Behind the window in a spin coater's sloping front, something must seat the control fascia and close the front of the housing's top rim. The housing is welded sheet steel.

- Datum: the fascia's centre, in the plane of its back; u right, v up the slope. The plane leans back 20°.
- Front panel: lies on this plane, with a window of 311.2 x 175.2 mm.
- Fascia: 310 x 174 mm, M3 screws at (±148, ±80). A soft gasket 4 mm wide presses just inside the window's edge with 46 N.
- Units on the fascia's back fill u −127 to 117, v ±70, and go in from the front.
- Housing top: a level plane that meets the datum plane at v 103.1. The side walls' ledges end at u ±168.
- The deck's gasket and spacer rest on the level plane, from 0.8 to 13.8 mm behind that line, with up to 50 N.
- Liquid runs down the front and must not get in by the screws.
- 150 a year, 15 to 35 °C.

Two planes are asked for, 70° of fold apart: a sloping seat and a level ledge. One piece of 1.2 mm DC01, laser-cut and folded once, gives both, and welds to the panel and to the side ledges.

- **Width:** 336 mm fits between the ledges at u ±168, and laps behind the panel by 12 mm at each side of its window.
- **Opening:** 282 x 152 mm lets the fascia's units through with 6 mm above and below. It leaves the fascia a seat 14 mm wide at the sides and 11 above and below, gasket included.
- **Screws:** four 4.2 mm holes take M3 clinch nuts. At the sides they end at u 150.1 and the gasket begins at 151.6, so the nuts lie on the dry side. The screws' countersunk heads have no seal of their own; whether liquid creeps in under them is to be tested.
- **Ledge:** 22 mm deep, it reaches past the spacer. With 50 N acting 10 mm behind the fold, the stress is 50 × 10 / (336 × 1.2² / 6) = 6 MPa.

The part in CadQuery (millimetres):

```python
"""Fascia frame. Welded behind the front panel, tight along the top and to both side flanges: a seat for the fascia, and a flange under the deck.
The origin lies on the bench, under the spindle, with z up; the fascia's centre, in the plane of its back, is at (0, -234.1, 162.6)"""

import math
import cadquery as cq


def sin(degrees):
    return math.sin(math.radians(degrees))


def cos(degrees):
    return math.cos(math.radians(degrees))


def tan(degrees):
    return math.tan(math.radians(degrees))


def grid(pitch_x, pitch_y, at=(0, 0)):
    """The four corners of a rectangle."""
    return [(at[0] + i * pitch_x / 2, at[1] + j * pitch_y / 2) for i in (1, -1) for j in (-1, 1)]


CLINCH_HOLE = {3: 4.2, 4: 5.4}
WIDTH = 380
SEAM_Z = 259.5
SEAM_Y = -202
SLOPE = 20
FRONT_T = 3
SHEET, BEND_R = 1.2, 1.2
FLANGE = 22
SIDE_X = WIDTH / 2
FOLD_R = BEND_R + SHEET
FRONT = cq.Plane(origin=(0, SEAM_Y, SEAM_Z), xDir=(1, 0, 0), normal=(0, -cos(SLOPE), sin(SLOPE)))
FRONT_INSIDE_Y = SEAM_Y + FRONT_T / cos(SLOPE)
FASCIA_SIZE = (310, 174)
FASCIA_DROP = 102  # its middle, down the slope from where the front panel's outer face meets the level of the housing's top
FASCIA_SCREWS = grid(296, 160)
FRAME_LAP, FRAME_OPENING, FRAME_R = 12, (282, 152), 8
FASCIA = cq.Workplane(FRONT).workplane(offset=-FRONT_T).center(0, -FASCIA_DROP)


def setback(bend):
    """From the sharp corner of a fold to where its radius begins."""
    return FOLD_R * tan(bend / 2)


def on_slope(down, depth=0):
    """A point of the section: down the slope from the sharp corner of the fold, and into the sheet."""
    return (-down * sin(SLOPE) + depth * cos(SLOPE), -down * cos(SLOPE) - depth * sin(SLOPE))


half, bottom = SIDE_X - FLANGE, -FASCIA_DROP - FASCIA_SIZE[1] / 2 - FRAME_LAP
back = setback(90 - SLOPE)
length = FRONT_T * tan(SLOPE) - bottom

# the folded sheet, from the tip of the flange down the slope and back
part = (
    cq.Workplane("YZ", origin=(0, FRONT_INSIDE_Y, SEAM_Z))
    .moveTo(FLANGE, 0)
    .lineTo(back, 0)
    .tangentArcPoint(on_slope(back), relative=False)
    .lineTo(*on_slope(length))
    .lineTo(*on_slope(length, SHEET))
    .lineTo(*on_slope(back, SHEET))
    .tangentArcPoint((back, -SHEET), relative=False)
    .lineTo(FLANGE, -SHEET)
    .close()
    .extrude(half, both=True)
)
part = part.faces("<Z").edges("not |X").fillet(FRAME_R)

opening = cq.Sketch().rect(*FRAME_OPENING).vertices().fillet(FRAME_R).reset()
part = part.cut(FASCIA.placeSketch(opening).extrude(-SHEET))
part = part.cut(FASCIA.pushPoints(FASCIA_SCREWS).circle(CLINCH_HOLE[3] / 2).extrude(-SHEET))

result = part
```
